At the wrist of a desktop robot arm, a screw on each side clamps a ball bearing's inner ring to the forearm. The forearm plate is rigid PVC, which creeps if it is clamped hard. Design the piece that takes the clamping force past it.

Distances are from the plate's outer face, outward.

- Forearm plate: 3 mm thick, with a reamed 6.97 mm hole, chamfered 0.3 mm at both faces.
- Behind it, at -3 mm: the end of a brass hexagon standoff, 4.7 mm across flats, threaded M3. It is 10 mm long, and its other end meets the same piece in a second forearm plate.
- In front: the wrist plate, from 2 to 5 mm, which swings. Its 6.97 mm hole holds a 3 × 7 × 3 mm bearing. The inner ring begins at 2.8 mm and is 4.3 mm across; the outer ring begins at a diameter of 6 mm and must not be touched.

The M3 screw pulls with about 670 N. A jammed tool can add up to 120 N across the pivot on one side. We use two per arm, 600 a year.

The force has to go from inner ring to standoff through metal alone, so this is a stepped sleeve, turned from aluminium 6061 bar.

Its body is 7 mm in diameter and 3 mm long, pressed into the plate with 0.03 mm. It ends level with the plate's inner face, where the standoff bears on it. A collar, 9 mm across and 1 mm thick, stops the press at the right depth and leaves 1 mm to the swinging wrist plate.

From the collar a 5 mm nose runs on to 2.8 mm, reaching into the wrist plate's hole to meet the inner ring. It covers the ring's 4.3 mm and stays clear of the outer ring at 6 mm. The contact there is about 7 mm², so 670 N gives 96 MPa, which the aluminium bears and PVC could not. Across the pivot, the 120 N acts at the bearing's middle, 5.8 mm outside the plate's. The standoff passes the tilt on to the second plate, 13 mm away between middles, so this plate takes 120 × 18.8 / 13 = 174 N. On the 2.4 mm between the hole's chamfers that is about 10 MPa, which rigid PVC bears for the length of a jam. The bore is 3.1 mm, and the pressed end has a 0.3 mm taper.

CAD program (build123d, mm):

```python
"""Pivot bush."""

from build123d import *

UP = (Align.CENTER, Align.CENTER, Align.MIN)
DOWN = (Align.CENTER, Align.CENTER, Align.MAX)
THIN = 3
LEAD_IN = 0.3
M3 = 3
F683 = {"bore": 3, "outer": 7, "width": 3, "flange": 8.1, "lip": 0.8, "race": 4.3, "shield": 6}
SLEEVE_D, SLEEVE_BORE = {3: 5, 4: 6}, {3: 3.1, 4: 4.1}  # they bear on the inner rings only
PIVOT_SPACER = 2.8
PIVOT_BUSH = {"outer": F683["outer"], "collar": 9}
BUSH_COLLAR = 1


def bush_body(bush, length, collar):
    """The part that is pressed in, under z = 0, and the collar above it."""
    radius = bush["outer"] / 2
    Cylinder(radius, length - LEAD_IN, align=DOWN)
    with Locations((0, 0, -length)):
        Cone(radius - LEAD_IN, radius, LEAD_IN, align=UP)
    Cylinder(bush["collar"] / 2, collar, align=UP)


with BuildPart() as bush:
    bush_body(PIVOT_BUSH, THIN, BUSH_COLLAR)
    Cylinder(SLEEVE_D[M3] / 2, PIVOT_SPACER, align=UP)
    Hole(SLEEVE_BORE[M3] / 2)

result = bush.part
```
